A clamp's two jaws each swing on a 16 mm pin between two steel plates that stand 68 mm apart. Each jaw is cut from 20 mm plate, which can come 0.8 mm too thick, and has a thin bronze bush of 18 mm outside diameter. Something on the pin must keep the jaw in the middle, on both sides, without ever pinching it. The plates are held apart by other parts, so only slight side forces act. Eighty a year are needed.

A plain ring on each side of the jaw is enough. The free space is (68 − 20) / 2 = 24 mm, and I make the ring 23.4 mm long. The two gaps of 0.6 mm add up to 1.2 mm, so a jaw that is 0.8 mm too thick still has 0.4 mm and swings freely.

The outside is 22 mm. That is wider than the 18 mm bush, so the ring rubs on the jaw's steel and not only on the bush's thin edge. The 16.2 mm bore slips over the pin.

With no real load, the choice of steel follows the lathe: free-cutting bar, drilled, chamfered 0.4 mm and parted off, then blackened against rust.

The part in build123d (millimetres):

```python
"""Pivot spacer."""

from collections import namedtuple
from itertools import accumulate
from build123d import *

UP = (0, 0, 1)
FORE = (1, 0, 0)
FROM_FLOOR = (Align.CENTER, Align.CENTER, Align.MIN)
COARSE = {4: 0.7, 5: 0.8, 6: 1, 8: 1.25, 10: 1.5, 12: 1.75, 16: 2}
Turned = namedtuple("Turned", "outside inside grooves recesses threads chamfer fillets", defaults=((), (), (), (), 1, ()))


def height(piece, steps=None):
    return sum(length for _, length in piece.outside[:steps])


PLATE_GAP = 68
PIVOT_D = 16
SIDE_PLAY = 0.6  # on each side of a jaw, whose plate comes up to 0.8 over its size
JAW_T = 20
PIVOT_SPACER_L = (PLATE_GAP - JAW_T) / 2 - SIDE_PLAY
PIVOT_SPACER = Turned([(22, PIVOT_SPACER_L)], [(PIVOT_D + 0.2, PIVOT_SPACER_L)], chamfer=0.4)


def facing(origin, z_dir, x_dir=None):
    """A place whose z points along z_dir."""
    return Location(Plane(origin, x_dir or (FORE if abs(z_dir[2]) == 1 else UP), z_dir))


def stepped(steps, chamfer, sense=1):
    """The corners (diameter, z) of a stepped contour, outside (sense 1) or inside (-1), with its proud edges chamfered."""
    tops, points = list(accumulate(length for _, length in steps)), []
    for k, (d, length) in enumerate(steps):
        for z, other, inward in ((tops[k] - length, k - 1, 1), (tops[k], k + 1, -1)):
            drop = sense * (d - steps[other][0]) / 2 if 0 <= other < len(steps) else 2 * chamfer
            c = min(chamfer, drop / 2) if drop > 0.2 and d else 0
            points += [(d - 2 * sense * c, z), (d, z + inward * c)][::inward] if c else [(d, z)]
    return points


def half_section(piece):
    inside = stepped(piece.inside or [(0, height(piece))], piece.chamfer, -1)
    with BuildSketch(Plane.XZ) as section:
        Polygon(*[(d / 2, z) for d, z in stepped(piece.outside, piece.chamfer) + inside[::-1]], align=None)
        for d, z, radius in piece.fillets:
            fillet(section.vertices().sort_by_distance((d / 2, z, 0))[0], radius)
        for d, z, width in piece.grooves:
            with Locations((d / 2, z)):
                Rectangle(d, width, align=Align.MIN, mode=Mode.SUBTRACT)
        for d, z, width in piece.recesses:
            with Locations((0, z)):
                Rectangle(d / 2, width, align=Align.MIN, mode=Mode.SUBTRACT)
    return section.sketch


def rod(at, along, d, length, mode=Mode.ADD):
    with Locations(facing(at, along)):
        Cylinder(d / 2, length, align=FROM_FLOOR, mode=mode)


def pitch_of(hole):
    return hole.pitch or COARSE[hole.d]


def core_of(hole):
    """Tap drill and its depth."""
    return round(hole.d - pitch_of(hole) + 0.01, 1), hole.depth + (3 * pitch_of(hole) if hole.kind == "blind" else 0)


def bore(holes):
    for hole in holes:
        rod(hole.at, hole.along, hole.d, hole.depth, Mode.SUBTRACT)
        if hole.kind == "blind":
            rod(hole.at, hole.along, *core_of(hole), Mode.SUBTRACT)
        if hole.sink:
            with Locations(facing(hole.at, hole.along)):
                Cone(hole.sink / 2, 0, hole.sink / 2, align=FROM_FLOOR, mode=Mode.SUBTRACT)


piece = PIVOT_SPACER
holes = ()

with BuildPart() as part:
    revolve(half_section(piece), Axis.Z)
    bore(holes)

result = part.part
```
